- Fixed half of a clamp that holds a router spindle with a 65 mm barrel, weighing 1.8 kg. It stays in place when the spindle is changed.
- Datum: spindle axis and the clamp's lower edge.
- Two 20 mm wide uprights stand behind, centred 36.5 mm either side, their front faces 47 mm behind the axis. M5 screws come through them 22.5 and 47.5 mm up.
- A removable cap in front pulls with six M5 screws, 36.5 mm either side and 10, 35 and 60 mm up, with up to 325 N each, for years.
- Between the uprights a bracket 32 mm wide slides past, reaching 2 mm in front of their faces.
- Cutting force 25 N in any direction, 27.5 mm below the lower edge.
- The barrel gets warm in two-hour runs. Ten a year.

Heat and a lasting pull rule here, so I print it in ASA, which softens later than PETG. The bore stands upright in the printer, and the clamping force runs along the layers instead of peeling them apart.

The cap's screws end in inserts set in from the back. Each insert is pulled forward against the step where its 6 mm hole narrows to 5.5 mm, which adds to its grip in the plastic. The long clearance holes have teardrop tops and print without support.

The body is 96 mm wide and 70 mm high, and stops 0.75 mm short of the axis, so the clamp closes on the barrel and not on itself. Only 1.25 mm of wall is left between bore and screw holes at the split; it carries no pull.

Two ribs fit between the uprights with 0.2 mm of play each side and locate the body. A channel 36 mm wide and 4 mm deep lets the bracket pass with 2 mm to spare.

The part in build123d (millimetres):

```python
"""Clamp body."""

from build123d import *

CLEAR = {2: 2.4, 3: 3.4, 4: 4.5, 5: 5.5, 6: 6.6}  # clearance holes
INSERT_L = {3: 6, 4: 8, 5: 10}  # heat-set inserts, in holes of d + 1
MODULE = 20
UPRIGHT_X = 36.5
CLAMP_R, CLAMP_H, CLAMP_BACK, CLAMP_GAP = 48, 70, 47, 1.5
CLAMP_STEP = 25
CLAMP_RIB, CLAMP_CHANNEL = (6, 3), (36, 4)
BARREL_D = 65
RIGHT = (1, 0, 0)
REAR = (0, 1, 0)
UP = (0, 0, 1)
SIDES = (1, -1)  # right, then left


def place(origin, z=UP, x=None):
    """A place at origin, with its own z and x along the given directions."""
    return Plane(origin, x_dir=x or (REAR if abs(z[0]) > 0.99 else RIGHT), z_dir=z).location


BODY_SCREWS = [(CLAMP_H + s * CLAMP_STEP) / 2 for s in SIDES]  # heights of the screws that hold the clamp's body from behind
CLAMP_HOLES = [(s * UPRIGHT_X, CLAMP_H / 2 + k * CLAMP_STEP) for s in SIDES for k in (-1, 0, 1)]
BODY_HOLES = [(s * UPRIGHT_X, z) for s in SIDES for z in BODY_SCREWS]

with BuildPart() as body:
    with BuildSketch():
        with Locations((0, CLAMP_GAP / 2)):
            Rectangle(2 * CLAMP_R, CLAMP_BACK - CLAMP_GAP / 2, align=(Align.CENTER, Align.MIN))
        with Locations(*[(s * (UPRIGHT_X - MODULE / 2 - 0.2 - CLAMP_RIB[0] / 2), CLAMP_BACK) for s in SIDES]):
            Rectangle(*CLAMP_RIB, align=(Align.CENTER, Align.MIN))  # ribs that set it between the uprights
        with Locations((0, CLAMP_BACK)):
            Rectangle(*CLAMP_CHANNEL, align=(Align.CENTER, Align.MAX), mode=Mode.SUBTRACT)  # room for the bracket that slides past
        Circle(BARREL_D / 2, mode=Mode.SUBTRACT)
    extrude(amount=CLAMP_H)
    with BuildSketch(Plane.XZ):  # teardrop holes, which print without support
        with Locations(*CLAMP_HOLES):
            Circle(CLEAR[5] / 2)
            Rectangle(CLEAR[5] / 2, CLEAR[5] / 2, rotation=45, align=(Align.MIN, Align.MIN))
    extrude(amount=INSERT_L[5] - CLAMP_BACK, mode=Mode.SUBTRACT)
    for holes, depth in ((CLAMP_HOLES, INSERT_L[5]), (BODY_HOLES, INSERT_L[5] + 2)):
        with Locations(*[place((x, CLAMP_BACK, z), REAR) for x, z in holes]):
            Hole(6 / 2, depth)

result = body.part
```
